At the top of each side of a washbasin cabinet, a member ties the front post to the rear post and holds up the strip under the counter. Taking the middle of its top edge as datum, the posts' faces are 175 mm away at each end and have 8 mm holes, 16 mm deep, 10 and 26 mm down on the member's centre plane; a side panel 9 ± 0.2 mm thick comes up from below on nearly the same plane, its top edge 39.5 mm down; and two 3.5 mm wood screws from the strip enter 18 mm, 110 mm each way from the middle. A person leaning can put 750 N at mid-length, the room is steamy, the posts' outer faces are 13 mm outside the centre plane, and 3,000 are needed a year.

With 750 N at the middle of a 350 mm span, the bending moment is 65,600 N·mm. A beech section of 22 × 45 mm, less its groove, sees about 11 MPa, which is low for beech. Each end puts 375 N on two 8 mm dowels, or 3.7 MPa of shear.

The 22 mm thickness leaves 7 mm beside each dowel and sets the outer face 2 mm behind the posts, so small errors at the joint don't show as a step. The lower edge has a groove 9.5 mm wide and 6 mm deep for the panel, with 6.25 mm lips. It stays 9 mm from the dowel holes.

Two 2.5 mm pilots, 20 mm deep, take the strip's screws without splitting the top edge. The rail is sawn from planed stock and grooved, and a jig places the end holes and the pilots.

CAD program (CadQuery, mm):

```python
"""Upper side rail, drawn upside down: the middle of its top edge is the origin, and z runs down toward the side panel."""

import cadquery as cq

DEPTH = 438
POST = 44
EASE = 1.5  # radius on the edges of planed stock
HALF_Y = DEPTH / 2 - POST
RAIL_H = 45
RAIL_T = 22
PANEL_T = 9
BOARD_PLAY = 0.5
GROOVE, GROOVE_W = 6, PANEL_T + BOARD_PLAY  # depth and width
CAP_SCREW_AT = 110  # each way from the middle of a rail
DOWEL_D = 8
DOWEL_HOLE = 16
DOWEL_AT = (10, 26)  # from a rail's plain edge
PILOT_D = 2.5
CAP_PILOT = 20
SIDES = (-1, 1)


def rail(half, height=RAIL_H, d=DOWEL_D, heights=DOWEL_AT, thickness=RAIL_T):
    """Planed stock along x, standing on its plain edge, with two dowel holes in each end."""
    part = (
        cq.Workplane("XY")
        .box(2 * half, thickness, height, centered=(True, True, False))
        .edges("|X")
        .fillet(EASE)
    )
    for s in SIDES:
        holes = (
            cq.Workplane("YZ", origin=(s * half, 0, 0))
            .pushPoints([(0, z) for z in heights])
            .circle(d / 2)
            .extrude(-s * DOWEL_HOLE)
        )
        part = part.cut(holes)
    return part


def make_lower_side_rail():
    # groove for the side panel
    groove = (
        cq.Workplane("XY", origin=(0, 0, RAIL_H - GROOVE))
        .box(2 * HALF_Y, GROOVE_W, GROOVE, centered=(True, True, False))
    )
    return rail(HALF_Y).cut(groove)


pilots = (
    cq.Workplane("XY")
    .pushPoints([(s * CAP_SCREW_AT, 0) for s in SIDES])
    .circle(PILOT_D / 2)
    .extrude(CAP_PILOT)
)

result = make_lower_side_rail().cut(pilots)
```
